One motor drives both sides of a gantry. This shaft carries the drive from the near side to the far side, in step.

- It joins two bought clamp hubs, 89 mm in outside diameter, whose shoulders stand 1,076 mm apart. Their spigots are 45 mm long and are turned to suit the shaft's bore, with 0.3 mm for adhesive.
- Torque: 40 Nm in normal running, 80 Nm if the far side takes the whole drive. It reverses constantly.
- At 40 Nm, twist may cost the far belt 0.1 mm at most, at a radius of 46.2 mm.
- Speed reaches 1,040 rpm.
- The axis runs 52.5 mm above the mounting beams.
- Low inertia matters, as the shaft starts and stops with every move.
- Build rate: 200 a year.

Twist decides this part, not strength. Stiffness grows much faster with diameter than mass does, so I take a large tube that stays inside the hubs' 89 mm: 82.55 mm outside with a 3.175 mm wall, a drawn inch size in 6061-T6.

Its polar moment is 1.25 × 10⁶ mm⁴. At 40 Nm over 1,076 mm it twists 0.0013 rad, which is 0.06 mm at the belt, against 0.1 mm allowed. A 60 × 3 mm tube would twist 2.9 times as much and miss the limit.

The tube is sawn to 1,076 mm and has no holes or keyways, since the spigots are bonded into its 76.2 mm bore. Over about 10,000 mm² of adhesive at each end, 80 Nm makes only 0.2 MPa of shear. Its underside stays 11 mm above the beams.

The part in build123d (millimetres):

```python
"""Connecting tube."""

from types import SimpleNamespace as Sizes
from build123d import *

X_SPACING = 1436
TUBE_D, TUBE_WALL = 82.55, 3.175
TUBE_HUB = Sizes(d=89, start=97, length=83, split=36, spigot=45, screw=(27, 17), seat=16, turned=15)
TUBE_LENGTH = X_SPACING - 2 * (TUBE_HUB.start + TUBE_HUB.length)


def polygon(points):
    with BuildSketch() as sketch:
        Polygon(*points, align=None)
    return sketch.sketch


def turn(profile, mode=Mode.ADD):
    """Revolves a profile of (diameter, z) about the z axis."""
    revolve(Plane.XZ * polygon([(d / 2, z) for d, z in profile]), Axis.Z, mode=mode)


def sleeve(bore, outside, start, end, mode=Mode.ADD):
    turn([(bore, start), (outside, start), (outside, end), (bore, end)], mode)


TUBE_BORE = TUBE_D - 2 * TUBE_WALL
bore = TUBE_BORE
outside = TUBE_D
length = TUBE_LENGTH

with BuildPart() as ring:
    sleeve(bore, outside, 0, length)

result = ring.part
```
